On a paving clamp's frame, one part carries the valve block and the electrics cover, and passes the suspension springs' pull into the frame. Datum: x from the frame's front end, y from its centre line, z from the top of its sleeves.

- Frame: two sleeves at y = ±195 to ±245, their tops flat from ±203 to ±237. The part is welded to both.
- Spring anchors: welded on at x = 21, y = ±207, each pulling up with 3.4 kN at worst.
- Switch post: welded on at x = 50 to 90, y = 169 to 177.
- Cover: four M8 screws at x = 20 and 85, y = ±147.
- Valve block: 9 kg, rear face upright at x = 121, centre of mass 60 mm in front of it. Four M8 screws at y = −125 and 25, z = 139 and 164.
- Relief valve: enters the block from behind at y = 37, z = 110; 29 mm across its corners.
- Three 5 mm leads with 10 mm plugs fitted must pass to the rear.
- 150 a year, outdoors.

A floor and an upright face are wanted, so one 4.8 mm S355 plate is laser-cut and folded once, with a 7 mm inside radius. A welded corner would pull the valve face out of square.

Most of the part is 322 mm wide, which would not reach the sleeves. The front 100 mm of the floor widens to 470 mm and lies on both of them. The spring anchors then stand directly over the sleeves, and their pull hardly bends the sheet.

With a fivefold shock the valve block puts 9 × 9.81 × 5 × 0.06 = 26 Nm into the fold, about 22 MPa over 322 mm. A 38 mm hole lets the relief valve through.

An ear on the wall holds three 10 mm grommet holes. Each opens upward through a 6 mm slot, so a 5 mm lead drops in with its plug on. The part is zinc-plated together with the frame, after all welding, because zinc makes welds porous and gives off harmful fumes.

The part in build123d (millimetres):

```python
"""Deck. Here the frame's front end is at x = -235 and the top of its sleeves at z = 228."""

import math
from build123d import *

T2 = 1.9
T27 = 2.66
T3 = 3.04
T5 = 4.76
T6 = 6.35
T8 = 7.94
BEND_R = {T2: 2, T27: 2.5, T3: 3, T5: 7, T6: 11, T8: 15}  # inside radius by thickness
CLEAR = {4: 4.5, 5: 5.5, 6: 6.6, 8: 9, 10: 11, 12: 13.5, 16: 17.5, 20: 22}  # clearance holes, ISO 273 medium
GUIDE_Z = 183
SET_SLEEVE = (50, 90, 4)
FRAME_FRONT = -235
DECK_Z, DECK_W, DECK_REAR, WALL_X, WALL_TOP = GUIDE_Z + SET_SLEEVE[1] / 2, 470, -135, -114, 425
GROMMET_Y, GROMMET_Z, GROMMET_HOLE_D, GROMMET_SLOT = (90, 116, 142), 440, 10, 6  # slotted, so that leads go in with their plugs on
COVER_Y = 161
FLOOR_BOLTS = [(x, y) for x in (-215, -150) for y in (-147, 147)]
BLOCK_Y = -50
BLOCK_Z = 365
CAVITY_Z = -27
RELIEF_Y = 87
RELIEF_HOLE_D = 38
BLOCK_BOLTS = [(y, z) for y in (-75, 75) for z in (2, 27)]


def outline(points, r=0.0):
    """A face through corner points; a point's third number is its own corner radius."""
    corners, places = [], [Vector(*p[:2]) for p in points]
    for k, p in enumerate(places):
        radius = points[k][2] if len(points[k]) > 2 else r
        a, b = (places[k - 1] - p).normalized(), (places[(k + 1) % len(places)] - p).normalized()
        half = math.acos(a.dot(b)) / 2
        cut = radius / math.tan(half)
        corners.append((p + a * cut, p + (a + b).normalized() * (radius / math.sin(half) - radius), p + b * cut) if radius else (p, p, p))
    return closed(corners)


def closed(corners):
    edges = []
    for (start, middle, end), following in zip(corners, corners[1:] + corners[:1]):
        if (end - start).length > 1e-6:
            edges.append(Edge.make_three_point_arc(start, middle, end))
        if (following[0] - end).length > 1e-6:
            edges.append(Edge.make_line(end, following[0]))
    face = Face(Wire(edges))
    return face if face.normal_at().Z > 0 else -face


def strip(points, t):
    """The section of a bent sheet whose metal lies to the left of the line through points."""
    line, right, left = [Vector(*p) for p in points], [], []
    ways = [(b - a).normalized() for a, b in zip(line, line[1:])]
    for k, p in enumerate(line):
        before, after = ways[max(k - 1, 0)], ways[min(k, len(ways) - 1)]
        across = Vector(0, 0, 1).cross((before + after).normalized())
        other = p + across * (t / across.dot(Vector(0, 0, 1).cross(after)))
        turn = before.cross(after).Z
        radii = (0, 0) if abs(turn) < 1e-9 else (BEND_R[t] + t, BEND_R[t])[::1 if turn > 0 else -1]
        right.append((p.X, p.Y, radii[0]))
        left.append((other.X, other.Y, radii[1]))
    return outline(right + left[::-1])


def along(point, way):
    """A place at point whose z axis looks along way."""
    return Location(Plane(origin=point, z_dir=way))


def bore(d, point, way, depth):
    """A plain hole from point, along way, in the part that is open."""
    with Locations(along(point, way)):
        Cylinder(d / 2, depth, align=UP, mode=Mode.SUBTRACT)


UP = (Align.CENTER, Align.CENTER, Align.MIN)
PX = (1, 0, 0)
PZ = (0, 0, 1)

ear = GROMMET_Y[0] - 19
with BuildPart() as part:
    with BuildSketch(Plane.XZ):
        add(strip([(FRAME_FRONT, DECK_Z), (WALL_X + T5, DECK_Z), (WALL_X + T5, WALL_TOP)], T5))
    extrude(amount=COVER_Y, both=True)
    with BuildSketch(Plane.XY.offset(DECK_Z)):
        with Locations(((FRAME_FRONT + DECK_REAR) / 2, 0)):
            RectangleRounded(DECK_REAR - FRAME_FRONT, DECK_W, 5)
    extrude(amount=T5)
    with BuildSketch(Plane.YZ.offset(WALL_X)):
        add(outline([(ear, WALL_TOP), (COVER_Y, WALL_TOP), (COVER_Y, GROMMET_Z + 15, 8), (ear, GROMMET_Z + 15, 8)]))
        with Locations(*[(y, GROMMET_Z) for y in GROMMET_Y]):
            Circle(GROMMET_HOLE_D / 2, mode=Mode.SUBTRACT)
            Rectangle(GROMMET_SLOT, 20, align=(Align.CENTER, Align.MIN), mode=Mode.SUBTRACT)
    extrude(amount=T5)
    for x, across in FLOOR_BOLTS:
        bore(CLEAR[8], (x, across, DECK_Z), PZ, T5)
    for across, up in BLOCK_BOLTS:
        bore(CLEAR[8], (WALL_X, BLOCK_Y + across, BLOCK_Z + up), PX, T5)
    bore(RELIEF_HOLE_D, (WALL_X, BLOCK_Y + RELIEF_Y, BLOCK_Z + CAVITY_Z), PX, T5)

result = part.part
```
